When a robot's elbow overruns its range, a metal lug runs into a buffer on the arm. There are two such places, mirror images of each other, and one part should serve both: 2,400 a year.

- Seat: a flat face with a wall standing square on it, about 50 mm long. Distances are from the wall and off the face.
- An M6 thread in the face, 9 mm from the wall at the middle of its length.
- The lug has a flat flank, tilted 16° to the wall (left in one place, right in the other). It should first touch about 41 mm from the wall at the thread's middle plane.
- At the end of the wall where the flank is farther from it, a ledge runs out toward the lug, about 25 mm long. It begins 24 mm from the thread's middle plane and slants away from it by 17°. Wall and ledge are 27 mm high.
- The lug begins 5 mm off the face and passes over everything beyond.
- At the drive's peak torque it pushes with about 21 kN. Contact should build up gradually.
- Oil mist and coolant, 5 to 45 °C.

The buffer must give way, recover and stand oil, so it is moulded in NBR, in a plain two-part mould.

It is a wedge 30 mm high, 44 mm wide at the wall and 56 mm at its shoulders. The nose is a low roof: at the seat it falls from 42 mm at the middle to 34 mm at the shoulders, which is the lug's 16°. One flank meets the lug in one place, the other in the mirrored place. The nose leans back 6 mm over its height, so contact starts at the lug's near edge, about 41 mm from the wall, and spreads.

The wall takes the blow. The flank's tilt also pushes the part along the wall, with 21 kN x sin 16° = 5.8 kN, toward the ledge. That stands about 2 mm from the part's back corner and takes what friction on the wall does not; the screw only holds the part in place. It stands in a notch at the back, away from the nose. An 8.2 mm hole grips a metal sleeve 22 mm long, and the screw's head stays below the top.

At 21 kN the flank, about 29 x 25 mm, sees some 29 MPa. That is a crash load for rubber, and has to be tested.

The model, in build123d:

```python
"""Elbow damper."""

import math
from typing import NamedTuple
from build123d import *

X, Y, Z = Vector(1, 0, 0), Vector(0, 1, 0), Vector(0, 0, 1)
CUT = Mode.SUBTRACT
LIMITERS = {6: (8.5, 6, 12)}  # sleeves that carry a screw's force through rubber or plastic: outside, length, flange


class Damper(NamedTuple):
    """A wedge with a roof-shaped nose, from the middle of its back: half widths at back and shoulders, lengths to shoulders and tip, height, and how far the nose leans back."""
    back: float
    wide: float
    shoulder: float
    tip: float
    height: float
    lean: float

    def corners(self, lean=0):
        flare, roof = (self.wide - self.back) / self.shoulder, self.wide / (self.tip - self.shoulder)
        slide = lean * roof / (roof + flare)
        return mirrored([(self.tip - lean, 0, 8), (self.shoulder - slide, self.wide - flare * slide, 6), (0, self.back, 5)])

    def place(self, axis, radius, angle):
        """Where it lies when the inner flank of its nose points at the axis. Its tip is at radius and angle, from upright, and it looks away from the arm's middle."""
        side, roof = math.copysign(1, math.sin(math.radians(2 * angle))), math.degrees(math.atan2(self.tip - self.shoulder, self.wide))
        return on(axis, Y) * Rot(0, 0, angle - 90) * Pos(radius, 0) * Rot(0, 0, side * (90 - roof)) * Pos(-self.tip, 0)


def on(at, out, spin=0):
    """The frame at a point whose z looks along out; its x is the link's x, or y where out is along x."""
    out = Vector(out).normalized()
    across = X if abs(out.X) < 1e-6 else Y if abs(out.X) > 1 - 1e-6 else Z.cross(out) if abs(out.Z) < 1e-6 else Y
    return Plane(origin=at, x_dir=across, z_dir=out).location * Rot(0, 0, spin)


def mirrored(half):
    """A symmetric outline from its corners on the side of positive y, front to back."""
    return [*half, *((x, -y, r) for x, y, r in half[::-1] if y)]


def oblong(w, h, r=0, x=0, y=0):
    return [(x + a * w / 2, y + b * h / 2, r) for a, b in ((1, -1), (1, 1), (-1, 1), (-1, -1))]


def shifted(corners, inset):
    """The corners of an outline that lies further in by inset."""
    way = math.copysign(1, sum(a[0] * b[1] - b[0] * a[1] for a, b in zip(corners, [*corners[1:], corners[0]])))
    out = []
    for before, here, after in zip([corners[-1], *corners], corners, [*corners[1:], corners[0]]):
        p = Vector(*here[:2])
        u, v = (p - Vector(*before[:2])).normalized(), (Vector(*after[:2]) - p).normalized()
        p += Z.cross(u + v) * (way * inset / (1 + u.dot(v)))
        r = here[2] if len(here) > 2 else 0
        out.append((p.X, p.Y, r and max(r - inset * math.copysign(1, way * u.cross(v).Z), 1)))
    return out


DAMPER_3 = Damper(22, 28, 34, 42, 30, 6)
DAMPER_SCREW, DAMPER_GRIP = 9, 22  # a small screw in a notch of its back holds each against the wall that takes the blow


def arcs(corners):
    """Start, middle and end of the round at each corner; a round that would not fit between its neighbours is made smaller."""
    out = []
    for before, here, after in zip([corners[-1], *corners], corners, [*corners[1:], corners[0]]):
        p = Vector(*here[:2])
        u, v = Vector(*before[:2]) - p, Vector(*after[:2]) - p
        half = math.radians(u.get_angle(v)) / 2
        share = [0.48 if len(q) > 2 and q[2] else 0.9 for q in (before, after)]
        reach = min((here[2] if len(here) > 2 else 0) / math.tan(half), share[0] * u.length, share[1] * v.length)
        u, v = u.normalized(), v.normalized()
        out.append((p + u * reach, p + (u + v).normalized() * (reach * math.tan(half) * (1 / math.sin(half) - 1)), p + v * reach) if reach > 1e-4 else (p, p, p))
    return out


def outline(corners, place=Location(), z=0, inset=0):
    """A face within corners (x, y, radius), at height z of a frame."""
    rounds, edges = arcs(shifted(corners, inset) if inset else corners), []
    for (a, middle, b), after in zip(rounds, [*rounds[1:], rounds[0]]):
        edges += [Edge.make_three_point_arc(a, middle, b)] if (a - b).length else []
        edges.append(Edge.make_line(b, after[0]))
    return Face(Wire(edges)).moved(place * Pos(0, 0, z))


def drafted(corners, levels, place=Location(), mode=Mode.ADD):
    """A block through levels (z, inset) of one outline."""
    loft([outline(corners, place, z, inset) for z, inset in levels], ruled=True, mode=mode)


def spun(profile, place=Location(), mode=Mode.ADD):
    """Revolves a profile (r, z, radius) about a frame's z."""
    revolve(outline(profile, place * Rot(90, 0, 0)), Axis(place.position, Plane(place).z_dir), mode=mode)


def peg(place, d, low, high, top=None, mode=Mode.ADD):
    spun([(0, low), (d / 2, low), ((d if top is None else top) / 2, high), (0, high)], place, mode)


size = DAMPER_3

sleeve, _, flange = LIMITERS[6]
share = 1 - 3 / size.height
with BuildPart() as part:
    loft([outline(size.corners(size.lean * t), z=size.height * t, inset=inset) for t, inset in ((0, 0), (share, 0.6), (1, 3))], ruled=True)
    drafted(oblong(30, flange + 1, 6, DAMPER_SCREW + flange / 2 + 0.5 - 15), [(DAMPER_GRIP, 0), (size.height + 1, -0.4)], mode=CUT)
    peg(Pos(DAMPER_SCREW, 0), sleeve - 0.3, 0, DAMPER_GRIP, mode=CUT)

result = part.part
```
